Referees tell robot teams apart by a colour on the upper arm. Design the outer, removable colour band; ten a year.

- It goes round an inner band of another colour, which stays on the arm. That one is 42 × 49.7 mm outside, with corners of 15 mm radius, and 34 mm wide along the arm.
- The inner band's closure stands out by another 1.1 mm along the flat rear side.
- The colour must show from the front and both sides.
- It is put on and taken off by hand between matches, with the arm assembled.
- It must stay on while the arm swings and when the robot falls.
- The elbow moves close below, so nothing may hang loose.

The arm is closed at both ends, so the band has to open. I use a strip of hook-and-loop fabric, 1 mm thick, which wraps round and grips itself. It needs no buckle and leaves no loose end near the elbow.

The strip is 32 mm wide, so it covers nearly all of the inner band's 34 mm and can still rest on it over its full width.

The ends overlap on the rear side, where the colour is not needed. The overlap takes up the flat part between the corners, about 19 mm. That gives 19 × 32 mm, or 6 cm², of gripping area. The rear is set out by 1.1 mm to pass over the inner band's closure.

Laid flat, the strip is about 180 mm long, cut by laser.

The model, in CadQuery:

```python
"""Arm band."""

from math import sqrt
import cadquery as cq

THICK = 2
FABRIC = 1
LAP = FABRIC + 0.1  # one layer and its hooks
HORN = 20.5
FORK_HALF = 12
BAND_X, BAND_R, BAND_WIDE = 20, 14, 32
BAND_Y = HORN + THICK + BAND_R - sqrt(BAND_R**2 - (FORK_HALF + BAND_R - BAND_X) ** 2)  # half the inner band's inside, which is tight on the edges of the arm


def pane(x0, x1, y0, y1, r, wide):
    """A rectangular block below z = 0, with its two corners at y1 rounded."""
    return (
        cq.Workplane("XY")
        .box(x1 - x0, y1 - y0, wide, centered=False)
        .translate((x0, y0, -wide))
        .edges("|Z and >Y")
        .fillet(r)
    )


def wrap(half_x, half_y, r, wide, lift=0):
    """A hook-and-loop band round a rounded rectangle; its ends overlap along the whole rear side, which stands out by lift."""
    rear, lap = -half_x - lift, half_y - r - 0.5

    def half(back):
        outside = pane(back - FABRIC, half_x + FABRIC, -lap, half_y + FABRIC, r + FABRIC, wide)
        return outside.cut(pane(back, half_x, -lap, half_y, r, wide))

    return half(rear).union(half(rear - LAP).mirror("XZ"))


band = wrap(BAND_X + FABRIC, BAND_Y + FABRIC, BAND_R + FABRIC, BAND_WIDE, LAP)

result = band
```
